Cutting height on a robot mower is set by an upright M6 x 1 steel screw, and this part climbs it to push the cutting head up. A slider with an 11.5 mm round foot rests on top and may lift off by 19 mm when the head rides over a bump, so it can't be relied on to stop rotation. A fixed upright post stands 16 mm from the screw's axis; over the travel of 9.4 mm up and down its diameter grows from 7.2 mm at the top to 7.7 mm at the bottom. At the lowest setting 8.3 mm remains between the slider's foot and a boss below. The normal load is 25 N, but in a jam the motor can put 0.3 N m into the screw. The space is dry and gets no regular greasing. 20,000 a year.

It runs dry on steel, so I choose acetal, which slides well without grease. It is moulded, then drilled and tapped M6 for a true thread.

The thread runs the full 8 mm height, which just fits the 8.3 mm at the bottom. In a jam, 0.3 N m gives roughly 480 N at a friction of 0.15. Over about half the thread's cylinder, pi x 6 x 8 / 2 = 75 mm², that is 6 MPa, low for acetal. The hub is 11.5 mm across, the same as the slider's foot, and leaves 2.75 mm of wall.

A 3 mm flange reaches out to the post and ends in an open fork. The nut therefore can't turn, even with the slider lifted off. The fork's slot is 8.2 mm wide: 0.5 mm of play at the post's thick end and 1 mm at the thin end. The jam torque puts 0.3 / 0.016 = 19 N on it.

The part in build123d (millimetres):

```python
"""Lift nut. Built about the screw, under z = 0. Its own fork round the guide keeps it from turning, however far the slider floats."""

import math
from build123d import *

DRAFT = 1


def oblong(width, length, radius, x=0, y=0):
    radius = min(radius, width / 2 - 0.1, length / 2 - 0.1)
    return [(x + i * width / 2, y + j * length / 2, radius) for i, j in ((1, -1), (1, 1), (-1, 1), (-1, -1))]


WALL = 3
LIFT_AT = (-40, -282)
LIFT_THREAD_D = 6
LIFT_GUIDE = (LIFT_AT[0] + 16, LIFT_AT[1])
NUT_HEIGHT = 8
LIFT_HUB_D = 11.5
LIFT_FORK = (14, 8.2)


def lean(height, angle=DRAFT):
    return abs(height) * math.tan(math.radians(angle))


def outline(corners, grow=0, z=0):
    """The wire round corners (x, y, radius), offset outward by grow."""
    points = [Vector(c[0], c[1], z) for c in corners]
    hand = math.copysign(1, sum(a.cross(b).Z for a, b in zip(points, points[1:] + points[:1])))
    bends = []
    for k, point in enumerate(points):
        u, v = (point - points[k - 1]).normalized(), (points[(k + 1) % len(points)] - point).normalized()
        turn = math.atan2(u.cross(v).Z, u.dot(v))
        point += Vector(u.Y + v.Y, -u.X - v.X) * (hand * grow / (1 + u.dot(v)))
        radius = corners[k][2] if len(corners[k]) > 2 else 0
        radius = radius and max(radius + grow * hand * math.copysign(1, turn), 0.2)
        run = radius * math.tan(abs(turn) / 2)
        bends.append((point - u * run, point + (v - u).normalized() * (radius / math.cos(turn / 2) - radius), point + v * run, radius))
    edges = []
    for (start, middle, end, radius), following in zip(bends, bends[1:] + bends[:1]):
        if radius:
            edges.append(Edge.make_three_point_arc(start, middle, end))
        edges.append(Edge.make_line(end, following[0]))
    return Wire(edges)


def stack(corners, *levels, on=Plane.XY):
    """A ruled loft of one outline through levels (height, offset): drafted walls, chamfers and rounded rims."""
    return on.location * Solid.make_loft([outline(corners, grow, z) for z, grow in levels], ruled=True)


def drafted(corners, root, tip, grow=0, angle=DRAFT, on=Plane.XY):
    """An extrusion from root to tip that narrows by the draft."""
    return stack(corners, (root, grow), (tip, grow - lean(tip - root, angle)), on=on)


def prism(corners, start, end, grow=0, on=Plane.XY):
    return on.location * Solid.extrude(Face(outline(corners, grow, start)), (0, 0, end - start))


def turned(profile, x=0, y=0, on=Plane.XY):
    """A revolve of the section (radius, height, corner radius) about the upright through x, y."""
    return on.location * Pos(x, y) * Solid.revolve(Plane.XZ.location * Face(outline(profile)), 360, Axis.Z)


def post(x, y, root, tip, d, angle=0.6, on=Plane.XY):
    """A boss or core pin, d across at its tip and wider toward its root."""
    return turned([(0, root), (d / 2 + lean(tip - root, angle), root), (d / 2, tip), (0, tip)], x, y, on)


def rod(x, y, start, end, d, on=Plane.XY):
    return post(x, y, start, end, d, 0, on)


CUT = Mode.SUBTRACT
GUIDE_X = LIFT_GUIDE[0] - LIFT_AT[0]


def fork_slot():
    return prism(oblong(14, LIFT_FORK[1], 4, GUIDE_X + 2.7), -WALL - 1, 1)


half = LIFT_FORK[0] / 2
with BuildPart() as nut:
    add([drafted([(-half, -half, 6.5), (GUIDE_X + 2, -half, 1), (GUIDE_X + 2, half, 1), (-half, half, 6.5)], 0, -WALL), post(0, 0, -1, -NUT_HEIGHT, LIFT_HUB_D)])
    add([rod(0, 0, 1, -NUT_HEIGHT - 1, LIFT_THREAD_D), fork_slot()], mode=CUT)

result = nut.part
```
